An energy chain runs beside a robot's carriage, and this part tows its moving end. With x along the travel, y sideways and the origin on the carriage's flat top, midway along its length and 100 mm in from its edge on the chain's side, the carriage ends at x = −200 and y = 100 and offers M6 threads at (−188, 65) and (−188, 90). The chain's end bracket must hang with its top face level with the carriage's top, on M4 screws at (−203, 125) and (−203, 153). Allow 50 N in any direction. At the end of travel a fixed stop, as high as the carriage's top and lying between y = 55 and 75, comes within 15 mm of the carriage's end. Two hundred are needed yearly.

Both fixing faces are at the same height, so a flat plate does the job and nothing has to be folded. I laser cut it from 4 mm S235 and screw it on top of the carriage, with the chain's bracket hanging beneath.

The chain's screws lie 3 mm beyond the carriage's end, so the outer part of the plate reaches to x = −228. Carried inward at that width, the plate would slide over the fixed stop with no clearance. It is therefore notched flush with the carriage, at x = −200, up to y = 90.

A 50 N load bends the plate most when it pulls upward, off the carriage. It then acts 49 mm outside the outer M6 screw, where the notch leaves 24 mm of width and the hole takes 6.6 mm of that: 50 × 49 × 6 / (17.4 × 4²) ≈ 53 MPa, against a yield strength of 235 MPa. All corners are rounded by 5 mm, since cables pass close by.

The model, in FreeCAD:

```python
"""Chain arm."""

import FreeCAD as App
import Part
from FreeCAD import Vector

BOTH = (-1, 1)
CLEAR = {3: 3.4, 4: 4.5, 5: 5.5, 6: 6.6, 8: 9, 16: 17.5}
CHAIN_LINK = 36
CHAIN_SCREW = 14
X_CHAIN_Y = 139
X_CHAIN_END = -640
CARRIAGE_X = -455
CARRIAGE_L = 400
CHAIN_ARM, CHAIN_ARM_T, CHAIN_ARM_SCREWS = ((-228, -176), (54, 172)), 4, [(-188, 65), (-188, 90)]
CHAIN_ARM_NOTCH = 90  # up to here it ends flush with the carriage, clear of the stop horn


def drill(points, d, depth):
    return [Part.makeCylinder(d / 2, depth, Vector(x, y, 0)) for x, y in points]


(x0, x1), (y0, y1), end = *CHAIN_ARM, -CARRIAGE_L / 2
corners = [(end, y0), (x1, y0), (x1, y1), (x0, y1), (x0, CHAIN_ARM_NOTCH), (end, CHAIN_ARM_NOTCH)]
outline = Part.makePolygon([Vector(x, y, 0) for x, y in corners + corners[:1]])
arm = Part.Face(outline).extrude(Vector(0, 0, CHAIN_ARM_T))
arm = arm.makeFillet(5, [e for e in arm.Edges if e.BoundBox.ZLength > CHAIN_ARM_T / 2])

holes = drill(CHAIN_ARM_SCREWS, CLEAR[6], CHAIN_ARM_T)
holes += drill([(X_CHAIN_END - CARRIAGE_X - CHAIN_LINK / 2, X_CHAIN_Y + s * CHAIN_SCREW) for s in BOTH], CLEAR[4], CHAIN_ARM_T)
arm = arm.cut(holes)

result = arm
Part.show(result)
```
